This is the turning plate on which a warehouse robot carries a shelf.

- Load: 500 kg, centre of mass up to 100 mm off the axis. On an uneven shelf floor, half of the rim may take it all.
- Below: a slewing ring with twelve M8 threads on a 366 mm circle and a flat face from 323 to 384 mm.
- It must cover the 572 mm opening in the robot's roof.
- Under the middle hangs a 272 mm ring that holds a camera window 160 mm across; six M4 screws on a 250 mm circle, from below. The window comes out upward.
- On top lies a removable friction layer, held by six M5 screws on the same circle.
- With that layer off, the 200 kg robot is lifted by eye bolts in this part.
- The top must be flat, with no screw heads standing out. 300 a year.

Half of the rim carrying the whole shelf is the worst case. 4.9 kN acts 122 mm outside the bolt circle, over 575 mm of arc less 107 mm of countersinks. In the 11 mm that milling leaves of 12.7 mm plate, that is about 63 MPa. Half the thickness would give 254 MPa, above the 235 MPa at which S235 yields, and leave only 5.5 mm of thread for the eye bolts.

The blank is cut from S235 plate. Rim and opening are then milled, because the rim is in reach of hands and a cut edge in plate this thick is rough. Milling alone would leave square, sharp corners, so both have a 1 mm chamfer on both faces.

The underside can't stay as rolled. Rolled plate can be out of flat by a millimetre or more, and the twelve screws would force that into the slewing ring's raceway. Near the rim, a guard that doesn't turn ends only 1.1 mm below the disc, and an uneven plate could rub on it. A seat milled under the ring alone would bring the rest still nearer to the guard. So the whole underside is milled, from the opening out to the rim: as deep as it takes to clean it up, flat within 0.1 mm where the ring bolts on, and with at least 11 mm of plate left. The disc is drawn at those 11 mm. The eye bolts have as much thread, and the top lies up to 1.7 mm lower than the full plate would put it.

At 610 mm the disc overhangs the roof's opening by 19 mm all round. The 194 mm opening lets the window out and leaves metal for the 250 mm circle, where M4 and M5 threads alternate.

Twelve countersunk M8 screws hold it to the ring and lie flush. Three M10 threads on a 296 mm circle take the eye bolts. Zinc plating finishes it.

The model, in CadQuery:

```python
"""Disc."""

import cadquery as cq

DISC_D = 610
DISC_T = 11  # the least that is left of 12.7 plate when the whole underside is milled flat
DISC_HOLE_D = 194
RIM_CHAMFER = 1  # on rim and opening, both faces: hands reach them
CENTRE_PCD = 250
EYE_PCD = 296
RING_OUTER_PCD = 366
RING_BOLTS = 12
CLEAR = {3: 3.4, 4: 4.5, 5: 5.5, 6: 6.6, 8: 9}
SINK = 2.24  # ISO 10642 head over thread


def washer(outer, inner, thick):
    return cq.Workplane("XY").circle(outer / 2).circle(inner / 2).extrude(thick)


disc = washer(DISC_D, DISC_HOLE_D, DISC_T).faces("|Z").edges().chamfer(RIM_CHAMFER)
disc = (
    disc.faces(">Z").workplane(origin=(0, 0, DISC_T))
    .polarArray(RING_OUTER_PCD / 2, 0, 360, RING_BOLTS)
    .cskHole(CLEAR[8], round(SINK * 8, 2), 90)
)
disc = disc.faces(">Z").workplane(origin=(0, 0, DISC_T)).polarArray(CENTRE_PCD / 2, 20, 360, 6).hole(5)
disc = disc.faces(">Z").workplane(origin=(0, 0, DISC_T)).polarArray(CENTRE_PCD / 2, 50, 360, 6).hole(4)
disc = disc.faces(">Z").workplane(origin=(0, 0, DISC_T)).polarArray(EYE_PCD / 2, 0, 360, 3).hole(10)

result = disc
```
